This side wall locates everything that spans a tabletop film wrapper. Positions are (y back from the front, z up from the counter), mm; its outer face is 275 from the centre.
- M4 screws from outside into the pans: (15, 126), (31, 28.5), (251, 28.5), (267, 161), (509, 179); into the deck: (217, 190).
- The deck's side flange laps the outside. Its M4 screws at (32, 143.5) and (153, 150) need threads here. The deck's underside starts at z = 150.2 and rises 3° rearward to y = 180, but it reaches out over this wall only as far as y = 172.
- M4 pivot screws: cutter cover (269, 198), swing arm (321, 190), lid (509, 207).
- M6 roller axles: (352, 57), (480, 57), 20 N each.
- The lid rests on the top edge at z = 219.2, from y = 341 to 496.
- The cutter cover's top is at z = 233, y = 194 to 246. Its ends must be shielded, and hands brush that edge.
- Case depth 520, front wall's face y = 6, underside z = 20.
- 2,000 a year, wiped wet.

All the shafts and pivots depend on this piece for position, so it stays flat: 1 mm stainless 430, with outline and holes laser cut in one setting. There are no bends to shift a hole.

The outline follows its neighbours. The front part runs 1 mm below the deck's underside, to clear the inside of the bend where the deck's flange turns down. Beside the cutter a shoulder rises to z = 236, 3 mm above the cover. It then drops to 219.2 as a straight seat for the lid. The shoulder's front corner has a 9 mm radius, so push-on edge trim for 1 mm sheet can follow it and cover the raw edge.

Holes are 4.5 mm for M4 and 6.6 mm for M6, which leaves room to square the case before tightening. The two deck screws get 6 mm holes for weld nuts on the inside, since 1 mm of sheet holds too little thread.

The part in CadQuery (millimetres):

```python
"""Left panel."""

import cadquery as cq

DEPTH = 520
T, SIDE_T = 0.8, 1  # folded sheet; flat panels and arms
BOTTOM = 20
FRONT = 6
SHOULDER = [(177.5, 170), (192, 236), (297, 236)]  # the edge that the trim covers
SHOULDER_R, PANEL_CORNER_R = 9, 11
FRONT_SCREWS, FLOOR_SCREWS = [(15, 126)], [(31, 28.5), (251, 28.5)]
BULKHEAD_SCREW, FASCIA_SCREW, REAR_SCREW = (267, 161), (217, 190), (509, 179)
DECK_SCREWS = [(32, 143.5), (153, 150)]
CLEAR_M4 = 4.5
CLEAR_M6 = 6.6
WELD_NUT = {4: (9, 3.5, 6), 5: (10, 4, 7), 6: (11, 5, 8)}
NOSE_Z = 151
DECK_SLOPE = 3
DECK = cq.Location((0, 0, NOSE_Z), (1, 0, 0), DECK_SLOPE)
COVER_PIVOT = (269, 198)
ARM_PIVOT = (321, 190)
LID_TOP = 220
LID_PIVOT = (509, 207)
CRADLE_Y = 416
CRADLE_Z = 57
CRADLE_SPAN = 128
CRADLE = [(CRADLE_Y + s * CRADLE_SPAN / 2, CRADLE_Z) for s in (-1, 1)]


def yz(place, v=0):
    """The (y, z) of the point that lies v up a sloping face."""
    return (place * cq.Location((0, v, 0))).toTuple()[0][1:]


top, deck = LID_TOP - T, DECK * cq.Location((0, 0, -T - 1))  # clear of the bend of the deck's flange
outline = [(FRONT, BOTTOM), (DEPTH, BOTTOM), (DEPTH, top), (319, top), (309, SHOULDER[2][1]), SHOULDER[1],
           SHOULDER[0], yz(deck, 175), yz(deck, FRONT)]
radii = [1, 1, PANEL_CORNER_R, 2, 4, SHOULDER_R, 0, 0, 1]

panel = (
    cq.Workplane("YZ")
    .polyline(outline).close()
    .pushPoints([*FRONT_SCREWS, *FLOOR_SCREWS, BULKHEAD_SCREW, FASCIA_SCREW, REAR_SCREW, COVER_PIVOT, ARM_PIVOT, LID_PIVOT])
    .circle(CLEAR_M4 / 2)
    .pushPoints(DECK_SCREWS)
    .circle(WELD_NUT[4][2] / 2)
    .pushPoints(CRADLE)
    .circle(CLEAR_M6 / 2)
    .extrude(SIDE_T)
)
for (y, z), radius in zip(outline, radii):
    if radius:
        panel = panel.edges(cq.selectors.NearestToPointSelector((SIDE_T / 2, y, z))).fillet(radius)

result = panel
```
